Six floor beams carry the main wall of a glass machine. One lengthwise member lies on them and keeps them in line.
- The wall module is 5,460 mm long. From its left end, the floor beams' centres lie at 450, 1,480, 2,510, 3,540, 4,300 and 5,010 mm. Their tops are level with each other.
- A seventh beam, 140 mm wide and on feet of its own, is added on site at 3,150 mm, with its top at the same level. It has four M8 threads, 45 mm to each side of that centre and 12 mm to each side of the member's centreline.
- The site joint is made from above and must come apart again.
- Load: during craning an outer beam hangs 1,030 mm beyond the slung one, with 600 N.
- 25 a year.

Craning sets the section: 600 N x 1,030 mm = 618 N m. A 60 x 60 x 3 box section in S235 has a modulus of 11,700 mm³, so it sees 53 MPa. It is sawn square to 5,460 mm, the module's full length, and is welded to the six beams.

The seventh beam needs screws. Long ones through both walls would squeeze the 3 mm tube flat. So the upper wall has 15 mm holes that let the whole M8 head through, and the lower wall has 9 mm holes on which the heads bear. Short screws then clamp one wall to the beam, and a key reaches them from above.

The holes lie 3,150 mm from the left end, in a 90 x 24 mm pattern. They are drilled in a jig, because the upper and lower holes must line up with each other and with threads in a beam that arrives separately.

The model, in CadQuery:

```python
"""Main stringer. The screws of the seventh beam pass the top wall with their heads, and bear on the bottom wall."""

import cadquery as cq

CLEAR = {3: 3.4, 4: 4.5, 5: 5.5, 6: 6.6, 8: 9, 10: 11, 12: 13.5, 16: 17.5}
SINK = {5: (10, 5.5), 6: (11, 6.5), 8: (15, 8.5), 10: (18, 10.5)}
MODULES = {"Long": (1630, (150, 1480), (90, 815, 1540)),
           "Short": (1115, (150, 965), (90, 1025)),
           "Main": (5460, (450, 1480, 2510, 3540, 4300, 5010), (90, 980, 1860, 2770, 2865, 3730, 4550, 5370))}
MAIN_X = -2900
SMALL_TUBE = (60, 60, 3)
COLUMN_X = 250
FOOT_BEAM_BOLTS = (90, 24)


def tube(section, length):
    """Box section along x."""
    w, h, wall = section
    outside = cq.Workplane("YZ").rect(w, h).extrude(length).edges("|X").fillet(2 * wall)
    inside = cq.Workplane("YZ").rect(w - 2 * wall, h - 2 * wall).extrude(length).edges("|X").fillet(wall)
    return outside.cut(inside)


def holes(d, z, depth):
    """Tools for the holes of the foot beam's bolts, from the height z."""
    return (
        cq.Workplane("XY", origin=(COLUMN_X - MAIN_X, 0, z))
        .rarray(*FOOT_BEAM_BOLTS, 2, 2)
        .circle(d / 2)
        .extrude(depth)
    )


w, h, wall = SMALL_TUBE
stringer = (
    tube(SMALL_TUBE, MODULES["Main"][0])
    .cut(holes(CLEAR[8], -h / 2, wall))
    .cut(holes(SINK[8][0], h / 2, -wall))
)

result = stringer
```
